Between the clear lens of an outdoor lamp head and the flat plastic deck below it, rain has to be kept out to IP54, at -25 to +40 °C, on 1,500 heads a year. The lens's foot is a closed ring with a 3 mm wall, 252 x 352 mm outside (ends of radius 176, sides 588.5, corners 28.5), and the clamped head holds it 2 mm above the deck. Measured inward from the lens's outer face, a dam rises from the deck at 4.1 mm, with a 0.5 mm fillet at its root.

The lens needs an unbroken soft ring under it, so I cut one from flat sheet on a steel-rule die. Strip would leave a joint to leak. Closed-cell EPDM sponge takes up no water, and plastic parts can squeeze it without bending much.

It is 3 mm thick and pressed to 2 mm, a squeeze of a third.

The band is 4.1 mm wide. It stands out 0.5 mm beyond the lens and 0.6 mm inside it, so the 3 mm wall still lands on sponge if it sits a little to one side. The inner edge stops 0.5 mm from the dam, clear of the fillet, and so lies flat.

CAD program (FreeCAD, mm):

```python
"""Collar gasket."""

from math import sqrt
import FreeCAD as App
import Part
from FreeCAD import Vector

WIDTH = 375
DEPTH = 275
SIDE_R, CORNER_R, LEAST_CORNER_R = 600, 40, 10
GASKET_T = 3
UPSTAND_INSETS = (15.6, 17.6)
COLLAR_ROOT_R = 0.5
LENS_INSETS = (11.5, 14)


def plan(inset):
    """A 275 x 375 mm outline, set in by inset; the outer face of the lens's foot lies at an inset of 11.5 mm."""
    end, side, corner = WIDTH / 2 - inset, SIDE_R - inset, max(CORNER_R - inset, LEAST_CORNER_R)
    far = Vector(DEPTH / 2 - SIDE_R, 0, 0)  # centre of the side arc
    x = ((side - corner) ** 2 - (end - corner) ** 2 - far.x ** 2) / (-2 * far.x)
    centre = Vector(x, sqrt((end - corner) ** 2 - x ** 2), 0)
    a = far + (centre - far) * (side / (centre - far).Length)
    b = centre * (end / centre.Length)
    points = [Vector(px, py, 0) for px, py in (
        (a.x, -a.y), (a.x, a.y), (b.x, b.y), (-b.x, b.y),
        (-a.x, a.y), (-a.x, -a.y), (-b.x, -b.y), (b.x, -b.y))]
    edges = []
    for p, q, r in zip(points, points[1:] + points[:1], (side, corner, end, corner) * 2):
        chord = q - p
        outward = Vector(chord.y, -chord.x, 0) * (1 / chord.Length)
        sagitta = r - sqrt(r ** 2 - (chord.Length / 2) ** 2)
        middle = (p + q) * 0.5 + outward * sagitta
        edges.append(Part.Arc(p, middle, q).toShape())
    return Part.Face(Part.Wire(edges))


outer = LENS_INSETS[0] - 0.5
inner = UPSTAND_INSETS[0] - COLLAR_ROOT_R

height = Vector(0, 0, GASKET_T)
gasket = plan(outer).extrude(height).cut(plan(inner).extrude(height))

result = gasket
Part.show(result)
```
